The largest oil cylinder on a model excavator's arm needs an end closure that guides and seals its rod. Measure from the barrel's end face.

- Barrel: 18 mm bore, 24.5 mm outside, six M1.6 threads on a 21.4 mm circle.
- Rod: ground stainless, 7.95 mm, sliding 71 mm.
- An M3 oil port enters the bore 13 mm inside the barrel and must stay open to the rod side.
- The piston stops against this part 15 mm inside the barrel, with up to 1,018 N.
- Outside, the rod's eye comes to within 10 mm of the face.
- Seals are O-rings of 1.5 mm cord; oil at 4 MPa inside, sand and water outside.
- It must come off for new seals.
- 120 a year.

A steel rod sliding under side load wants a bearing metal, so the whole gland is turned from brass and needs no separate bush. The bore guides the rod over 19 mm, less the two seal grooves.

One rod seal sits deep inside, the other 1 mm into the flange, where it also keeps grit out. A third O-ring on the 17.9 mm plug seals the barrel. All grooves are 2 mm wide and about 1.2 mm deep, which squeezes the 1.5 mm cord by about a fifth.

The innermost 3.5 mm are reduced to 15.5 mm diameter. The port opens into that ring-shaped gap, so oil flows even with the piston against the nose.

The 4 mm flange takes six M1.6 screws. At the stop each carries 1,018 / 6 = 170 N, or 134 MPa on 1.27 mm². With their 1.6 mm heads they stay well below the rod's eye.

CAD program (FreeCAD, mm):

```python
"""Middle gland."""

import math
import FreeCAD as App
import Part
from FreeCAD import Vector

CLEARANCE = {1.6: 1.8, 2: 2.4, 2.5: 2.9, 3: 3.4, 4: 4.5}
RUN = 0.05  # running play, taken off the shaft
LEAD_IN = 0.3
Z = Vector(0, 0, 1)


def polar(r, angle):
    return r * math.cos(math.radians(angle)), r * math.sin(math.radians(angle))


def circle_of(r, count, first=0):
    return [polar(r, first + 360 * k / count) for k in range(count)]


BORE, COLLAR, ROD, CORD, FLANGE, GLAND = 18, 24.5, 8, 1.5, 4, 15
SEAL_WIDTH, SEAL_DEPTH = {1: 1.3, 1.5: 2}, {1: 0.75, 1.5: 1.2}  # O-ring grooves by cord
GLAND_SCREWS, GLAND_SCREW_OUT = 6, 1.7


def turned(profile):
    """Revolves corners (radius, z) about z."""
    points = [Vector(r, 0, z) for r, z in profile]
    face = Part.Face(Part.makePolygon(points + points[:1]))
    return face.revolve(Vector(0, 0, 0), Z, 360)


def groove(r, root, z, width):
    return [(r, z - width / 2), (root, z - width / 2), (root, z + width / 2), (r, z + width / 2)]


plug, bore = (BORE - 2 * RUN) / 2, ROD / 2
width, deep, nose = SEAL_WIDTH[CORD], SEAL_DEPTH[CORD], 4 - GLAND
rod_seals = (-GLAND + 4.5, 1)
inside = [p for z in reversed(rod_seals) for p in reversed(groove(bore, bore + deep, z, width))]

gland = turned([
    (bore, -GLAND), (plug - 1.2, -GLAND), (plug - 1.2, nose - 0.5), (plug - LEAD_IN, nose - 0.5), (plug, nose),
    *groove(plug, BORE / 2 - deep, nose / 2 - 0.6, width), (plug, 0),
    (COLLAR / 2, 0), (COLLAR / 2, FLANGE), (bore, FLANGE), *inside,
])
screws = [
    Part.makeCylinder(CLEARANCE[1.6] / 2, FLANGE + 2, Vector(x, y, -1))
    for x, y in circle_of(BORE / 2 + GLAND_SCREW_OUT, GLAND_SCREWS)
]

result = gland.cut(screws)
Part.show(result)
```
